A camera turret stands on this piece, above the front lid of a flameproof mine robot. The space inside is part of the turret's flameproof chamber. Datum: the turret's axis, with heights above the floor in mm.

- Stands on a steel lid at 389 and is joined to it for good. Two 12 mm gussets meet it at the sides, at radius 95.
- The turret's base sits on top at 550. Its spigot is 179.9 across and reaches down to 521, with a 1 mm chamfer at its end.
- That joint must leave a flame path of at least 25 mm, and squeeze an O-ring of 180 × 1.5 in the corner under the base.
- Six M6 screws on a 195 circle, the first 13° from the robot's left toward the rear. Their threads must be blind.
- A sheet collar of 220 bore runs round its front half from 519 up.
- Behind the axis, the rear cover's inner edges lie 106 to either side, at 523 to 525. That cover is lowered on from above, past the top of this piece.
- Load: 1 MPa from inside, and a 40 kg turret.
- 40 a year.

The pressure lifts the turret with 1 MPa × π/4 × 180² = 25.4 kN, or 4.2 kN a screw. The wall barely notices: at 5 mm its hoop stress is 1 × 90 / 5 = 18 MPa. So the body is a plain 180/190 tube, and only the top needs metal.

There it widens to 210, which leaves 5 mm to the collar, but only 1 mm a side to the rear cover's edges as they come down past it. So it can't grow any wider. The M6 threads, 15 deep, then have 4.5 mm of metal on either side and a closed bottom. A short cone leads into this head.

I turn it from S355 tube, which welds to lid and gussets. Top face and bore keep 1 mm until then, and are cut with the lid's machined face on the table, so the turret stands square.

The mouth has a 2 mm chamfer that squeezes the O-ring. Below it, 26 mm of spigot stays in the bore, with 0.1 mm of play.

The model, in build123d:

```python
"""Pedestal."""

import math
from build123d import *

PITCH = {3: 0.5, 4: 0.7, 5: 0.8, 6: 1, 8: 1.25, 10: 1.5, 12: 1.75, 20: 2.5}  # ISO 261 coarse
CHAMFER = 0.5
DRILL_POINT = 140


def circle_of(count, diameter, start=0):
    """Evenly spaced points on a pitch circle."""
    return [(diameter / 2 * math.cos(a), diameter / 2 * math.sin(a)) for a in (math.radians(start + 360 * k / count) for k in range(count))]


SIDE_TOP = 360
FLANGE_T = 19
FLANGE_Z = SIDE_TOP + FLANGE_T
LID_T = 10
LID_Z = FLANGE_Z + LID_T
PAN = -17
BASE_SEAT = 550
TURRET_SCREWS = circle_of(6, 195, PAN + 30)
PEDESTAL_THREAD = 15
PEDESTAL_BORE, PEDESTAL_D, PEDESTAL_TOP, PEDESTAL_SEAT, PEDESTAL_LEAD = 180, 190, 210, 31, 2


def seat_outline(bore, top, deep, lead, stock):
    """The mouth of a tube that takes a spigot; its face and bore keep their stock until the tube is welded."""
    return [(bore - stock, top + stock), (bore - stock, top - deep, 0), (bore, top - deep)] if stock else [(bore, top, lead)]


def pedestal_outline(stock=0):
    """Its chamfer squeezes an O-ring."""
    return [(PEDESTAL_BORE, LID_Z), (PEDESTAL_D, LID_Z), (PEDESTAL_D, BASE_SEAT - 33), (PEDESTAL_TOP, BASE_SEAT - 23), (PEDESTAL_TOP, BASE_SEAT + stock, CHAMFER + stock),
            *seat_outline(PEDESTAL_BORE, BASE_SEAT, PEDESTAL_SEAT, PEDESTAL_LEAD, stock)]


def outline(corners):
    """A face through corners (x, y); a third value chamfers that corner, or rounds it if it is negative."""
    points, runs = [Vector(c[:2]) for c in corners], []
    for k, (corner, p) in enumerate(zip(corners, points)):
        size = corner[2] if len(corner) > 2 else 0
        back, ahead = (points[k - 1] - p).normalized(), (points[(k + 1) % len(points)] - p).normalized()
        half = math.radians(back.get_angle(ahead)) / 2
        leg = size if size >= 0 else -size / math.tan(half)
        crown = [p - (back + ahead).normalized() * size * (1 / math.sin(half) - 1)] if size < 0 else []
        runs.append([p + back * leg, *crown, p + ahead * leg] if size else [p])
    edges = []
    for run, following in zip(runs, runs[1:] + runs[:1]):
        if len(run) > 1:
            edges.append(Edge.make_three_point_arc(*run) if len(run) == 3 else Edge.make_line(*run))
        edges.append(Edge.make_line(run[-1], following[0]))
    face = Face(Wire(edges))
    return face if face.normal_at().Z > 0 else -face


def section(corners, edge=CHAMFER):
    """Half the section of a turned piece, from corners (diameter, z) that run anticlockwise; square outer corners are chamfered."""
    points, out = [Vector(c[0] / 2, c[1]) for c in corners], []
    for k, (corner, p) in enumerate(zip(corners, points)):
        a, b = p - points[k - 1], points[(k + 1) % len(points)] - p
        square = p.X > 0 and a.normalized().cross(b.normalized()).Z > 0.999
        out.append((p.X, p.Y, corner[2] if len(corner) > 2 else min(edge, 0.3 * a.length, 0.3 * b.length) * square))
    return Plane.XZ * outline(out)


def turned(corners, edge=CHAMFER, mode=Mode.ADD):
    revolve(section(corners, edge), Axis.Z, mode=mode)


def tapped(size, depth):
    """A blind thread at each current location, with its core hole two pitches deeper."""
    core, deep = round(size - PITCH[size] + 0.01, 1), depth + 2 * PITCH[size]
    tip = deep + core / 2 / math.tan(math.radians(DRILL_POINT / 2))
    add(Solid.revolve(section([(0, -tip), (core, -deep), (core, -depth), (size, -depth), (size, 0), (0, 0)], 0), 360, Axis.Z), mode=Mode.SUBTRACT)


def at_height(points, z):
    return Locations(*[(x, y, z) for x, y in points])


with BuildPart() as pedestal:
    turned(pedestal_outline())
    with at_height(TURRET_SCREWS, BASE_SEAT):
        tapped(6, PEDESTAL_THREAD)

result = pedestal.part
```
